- Keeps dripping water out of a camera housing, round the battery opening in its side.
- Opening: 99.5 × 66 mm, 2 mm corner radius.
- A recess surrounds it, 4.4 mm wide and 1.35 mm deep.
- A flat 2 mm aluminium cover lies on the housing's face, over the recess. Four hand-tightened M3 screws hold it, all outside the recess.
- The cover comes off for battery service and must seal again each time. The seal should stay with the housing.
- Outdoor temperatures.
- 130 a year.

Thumb screws give little force, and a 2 mm cover bends between them, so the seal has to be soft. Closed-cell foam seals at a light squeeze and doesn't soak up water.

The cover stops on the housing's face, which fixes the fitted height at 1.35 mm. Foam 2 mm thick is then squeezed by a third, however hard the screws are turned.

The frame is 107.5 × 74 mm outside and 3.5 mm wide. It stands 0.5 mm back from the opening, so a battery going in doesn't catch it. Outside it has 0.4 mm to the recess wall, which lets it drop in and leaves room to spread.

It is one closed loop with no joint to leak, and no screw pierces it. Laser cutting needs no die. The gasket is glued into the recess.

The model, in CadQuery:

```python
"""Cover gasket."""

import cadquery as cq

HATCH = ((-38.5, 61), (-33, 33))
GASKET_W = 4
GASKET_T = 2


def hatch_block(more=0.0):
    """The hatch outline, grown by more, as a block of the gasket's thickness."""
    (x0, x1), (y0, y1) = HATCH
    return (
        cq.Workplane("XY")
        .center((x0 + x1) / 2, (y0 + y1) / 2)
        .rect(x1 - x0 + 2 * more, y1 - y0 + 2 * more)
        .extrude(GASKET_T)
        .edges("|Z")
        .fillet(2 + more)
    )


gasket = hatch_block(GASKET_W).cut(hatch_block(0.5))

result = gasket
```
